This is the upright outer skin of a bench instrument's upper housing, running from a front right post round the back to the left side. With x from the middle, y from the base shell's front and z from the bench: that shell's faces are at x = ±178.5 and y = 434, its rear corners have a 79.5 mm radius and its top is at z = 107.5; the roof's underside is at z = 367, and a hinged cover, flush outside at x = -187 and y = -9, takes over at x = 167 in front and y = 346 on the left. A metal jamb at x = -180.8 has M3 threads at y = 356.5, z = 184 and 342, while an 80 mm fan at x = 31, z = 250 must pass through the back, its guard held by four M4 screws on a 92 mm square. It takes a 100 N push by hand indoors, must be flame-retardant, and 150 a year do not pay for large tools.

Everything here is one upright band, so a single flat sheet can make it: about 845 x 261 mm, cut on a router (a laser chars ABS and gives off poisonous fumes) and bent hot over a form. That needs no mould, and leaves no joints at the corners. ABS V0 bends well, cements to the roof and meets the flame requirement.

The sheet is 6 mm thick. With its outside flush with the cover, that leaves 2.5 mm beside the base shell and 3 mm behind it. The rear corners have an 88 mm radius, concentric with the shell's to within 0.5 mm, and the hem hangs 1.5 mm below the shell's top to hide the gap.

The fan's hatch is 84 mm square, 2 mm larger than the fan on each side. Round it are four 5 mm holes for threaded inserts. The two holes for the jamb are 4.4 mm for M3 screws, to allow for stray in the bends; screw holes are drilled in a jig.

The model, in FreeCAD:

```python
"""Housing wall."""

import math
import FreeCAD as App
import Part
from FreeCAD import Vector

HALF_W, FRONT_Y, REAR_Y, TOP_Z = 187, -9, 443, 373
HEM_Z = 106
SHELL_T = 6
CEILING_Z = TOP_Z - SHELL_T
REAR_R = 88
POST_R = 15
POST_X = 168  # the housing's front post ends here
SEAM = 161  # x + y on the diagonal seam
HOUSING_END_Y = SEAM + HALF_W + 1
FAN_AT = (31, 250)
HATCH_S, HATCH_PITCH = 84, 92  # guard and fan come off as one, and open the bay of the main board
JAMB_T = 15
HOUSING_SCREW_Y, HOUSING_SCREW_Z, HOUSING_HOLE_D = HOUSING_END_Y + JAMB_T / 2, (184, 342), 4.4


def level(z):
    """Placement for a sketch in (x, y)."""
    return App.Placement(Vector(0, 0, z), App.Rotation())


def across(y):
    """Placement for a sketch in (x, z); its normal is -y."""
    return App.Placement(Vector(0, y, 0), App.Rotation(Vector(1, 0, 0), 90))


def outline(points):
    """A face through (u, v) or (u, v, corner radius); rounded corners are square."""
    corners = []
    for before, p, after in zip([points[-1], *points[:-1]], points, [*points[1:], points[0]]):
        corner = Vector(p[0], p[1], 0)
        if len(p) == 3 and p[2]:
            a = (Vector(before[0], before[1], 0) - corner).normalize()
            b = (Vector(after[0], after[1], 0) - corner).normalize()
            middle = corner + (a + b) * (p[2] * (1 - math.sqrt(0.5)))
            corners.append((corner + a * p[2], middle, corner + b * p[2]))
        else:
            corners.append((corner,))
    edges = []
    for c, following in zip(corners, [*corners[1:], corners[0]]):
        if len(c) == 3:
            edges.append(Part.Arc(*c).toShape())
        edges.append(Part.LineSegment(c[-1], following[0]).toShape())
    return Part.Face(Part.Wire(edges))


def rectangle(u0, u1, v0, v1, r=0):
    return [(u0, v0, r), (u1, v0, r), (u1, v1, r), (u0, v1, r)]


def centred(u, v, w, h, r=0):
    return rectangle(u - w / 2, u + w / 2, v - h / 2, v + h / 2, r)


def square(u, v, pitch):
    return [p[:2] for p in centred(u, v, pitch, pitch)]


def slab(plane, points, thickness):
    """Extrudes an outline along the plane's normal."""
    return outline(points).extrude(Vector(0, 0, thickness)).transformed(plane.toMatrix())


HOUSING_PATH = [(POST_X, FRONT_Y), (HALF_W, FRONT_Y, POST_R), (HALF_W, REAR_Y, REAR_R), (-HALF_W, REAR_Y, REAR_R), (-HALF_W, HOUSING_END_Y)]
INNER_PATH = [
    (POST_X, FRONT_Y + SHELL_T),
    (HALF_W - SHELL_T, FRONT_Y + SHELL_T, POST_R - SHELL_T),
    (HALF_W - SHELL_T, REAR_Y - SHELL_T, REAR_R - SHELL_T),
    (-HALF_W + SHELL_T, REAR_Y - SHELL_T, REAR_R - SHELL_T),
    (-HALF_W + SHELL_T, HOUSING_END_Y),
]

wall = slab(level(HEM_Z), [*HOUSING_PATH, *INNER_PATH[::-1]], CEILING_Z - HEM_Z)
cuts = [slab(across(REAR_Y), centred(*FAN_AT, HATCH_S, HATCH_S, 4), SHELL_T)]
for x, z in square(*FAN_AT, HATCH_PITCH):  # for inserts
    cuts.append(Part.makeCylinder(5 / 2, SHELL_T, Vector(x, REAR_Y, z), Vector(0, -1, 0)))
for z in HOUSING_SCREW_Z:
    cuts.append(Part.makeCylinder(HOUSING_HOLE_D / 2, SHELL_T + 1, Vector(-HALF_W, HOUSING_SCREW_Y, z), Vector(1, 0, 0)))

result = wall.cut(cuts).removeSplitter()
Part.show(result)
```
